We need a coupling piece between a gear motor and the track pulley of a pool robot: two per robot, 10,000 a year. It runs in pool water.

All distances are from the motor's mounting face, outward. The motor's shaft is 10 mm across and ends at 28 mm. It is round up to 18.5, and from there on has two flats 7 mm apart. The seal housing round it ends at 17.5. The pulley has its own bearing and a hexagon socket, 13.2 mm across flats, from 59.5 to 67; it is acetal. Between them the piece passes through a hollow post whose bore narrows inward from 16.3 to 15.7 mm. A fixed pad of the side cover stands at 68.

Torque is 3 N m, 6 at stall, at 60 rpm in both directions. Shaft and pulley won't line up exactly, and the shaft must not carry the track's pull. It must come out by hand once the pulley is off.

Since shaft and pulley never line up exactly, the piece stays loose at both ends and carries torque only. Hexagon bar of 13 mm across flats fits the pulley's socket with 0.2 mm of play. Its corners measure 15.0 mm, so it passes the post's narrowest bore. Stainless 316 suits pool water, and sawn bar needs no mould.

It is 48.5 mm long, from 19 to 67.5. The shoulder at 18.5, where the shaft's flats begin, and the pad at 68 trap it with 1 mm of end play, so it needs no fastener. It stays at least 1 mm clear of the seal housing.

The inner 10 mm are broached to the shaft's two flats, with 0.1 mm of play. Behind that land it is bored to 10.2 mm, which keeps the broached length short. The thinnest wall is then 1.4 mm. Counted as a round tube of 13 × 10.2 mm, it sees 22 MPa at 6 N m. The shaft's flats press on 9 mm of the land, with just under 80 MPa at their edges.

CAD program (build123d, mm):

```python
"""Drive pin. Loose between motor shaft and pulley, and bored out behind the land that takes the shaft's flats.

Drawn along z, which points outward; the motor's mounting face lies at z = 134.
"""

import math
from build123d import *

FRAME_X = (201, 204)
HEX = 13
FACE_X = 134
GEAR_SHAFT = 10
GEAR_FLATS = 7
GEAR_REACH = 28
SEAL_W = 6
SPIGOT_L = 5
SEALS_END = SPIGOT_L + 2 * SEAL_W + 0.5  # from a motor's face to the mouth of its seals' housing
DRIVE_PIN_X, PIN_LAND, PIN_BORE = (FACE_X + SEALS_END + 1.5, FRAME_X[0] + 0.5), FACE_X + GEAR_REACH + 1, 10.2
SPACE = {"x": lambda u, v, w: Vector(w, u, v), "y": lambda u, v, w: Vector(u, w, v), "z": lambda u, v, w: Vector(u, v, w)}


def tan(degrees):
    return math.tan(math.radians(degrees))


def rect(u0, u1, v0, v1, r=0):
    return [(u0, v0, r), (u1, v0, r), (u1, v1, r), (u0, v1, r)]


def outline(corners, axis, level, inset=0.0):
    """A closed wire through corners (u, v, radius) across an axis, drawn in by inset."""
    flat = [Vector(*c[:2]) for c in corners]
    hand = math.copysign(1, sum(a.cross(b).Z for a, b in zip(flat, flat[1:] + flat[:1])))
    turns = []
    for k, (corner, p) in enumerate(zip(corners, flat)):
        a, b = (p - flat[k - 1]).normalized(), (flat[(k + 1) % len(flat)] - p).normalized()
        p += Vector(-a.Y - b.Y, a.X + b.X) * (hand * inset / (1 + a.dot(b)))
        if len(corner) > 2 and corner[2]:
            r, half = max(corner[2] - inset * math.copysign(1, hand * a.cross(b).Z), 0.3), math.acos(a.dot(b)) / 2
            turns.append([p - a * r * math.tan(half), p + (b - a).normalized() * r * (1 / math.cos(half) - 1), p + b * r * math.tan(half)])
        else:
            turns.append([p])
    turns = [[SPACE[axis](p.X, p.Y, level) for p in turn] for turn in turns]
    edges = []
    for turn, after in zip(turns, turns[1:] + turns[:1]):
        edges += [Edge.make_three_point_arc(*turn)] if len(turn) > 1 else []
        edges += [Edge.make_line(turn[-1], after[0])] if (after[0] - turn[-1]).length > 1e-5 else []
    return Wire(edges)


def prism(corners, axis, a, b, draft=0.0, inset=0.0):
    """An outline extruded along an axis from a to b; it narrows toward b by the draft."""
    if not draft:
        return Solid.extrude(Face(outline(corners, axis, a, inset)), SPACE[axis](0, 0, b - a))
    return stack(corners, axis, [(a, inset), (b, inset + abs(b - a) * tan(draft))])


def stack(corners, axis, levels):
    """An outline carried through levels (place on the axis, inset)."""
    return Solid.make_loft([outline(corners, axis, *level) for level in levels], ruled=True)


def block(x0, x1, y0, y1, z0, z1):
    return prism(rect(x0, x1, y0, y1), "z", z0, z1)


def peg(axis, at, a, b, d, draft=0.0):
    """A round pin along an axis, d across at a; it narrows toward b by the draft."""
    foot = Plane(SPACE[axis](*at, a), z_dir=SPACE[axis](0, 0, b - a))
    return Solid.make_cone(d / 2, d / 2 - abs(b - a) * tan(draft), abs(b - a), foot) if draft else Solid.make_cylinder(d / 2, abs(b - a), foot)


def spun(corners):
    """A section (radius, z, corner radius) revolved about z."""
    return Solid.revolve(Face(outline(corners, "y", 0)), 360, Axis.Z)


def double_d(d, flats, a, b):
    return peg("z", (0, 0), a, b, d) & block(-d, d, -flats / 2, flats / 2, a, b)


a, b = DRIVE_PIN_X
with BuildPart() as pin:
    with BuildSketch(Plane.XY.offset(a)):
        RegularPolygon(HEX / 2, 6, major_radius=False)
    extrude(amount=b - a)
    add([double_d(GEAR_SHAFT + 0.1, GEAR_FLATS + 0.1, a, b), spun([(0, b), (PIN_BORE / 2, b), (PIN_BORE / 2, PIN_LAND), (0, PIN_LAND - PIN_BORE / 2 * tan(31))])], mode=Mode.SUBTRACT)

result = pin.part
```
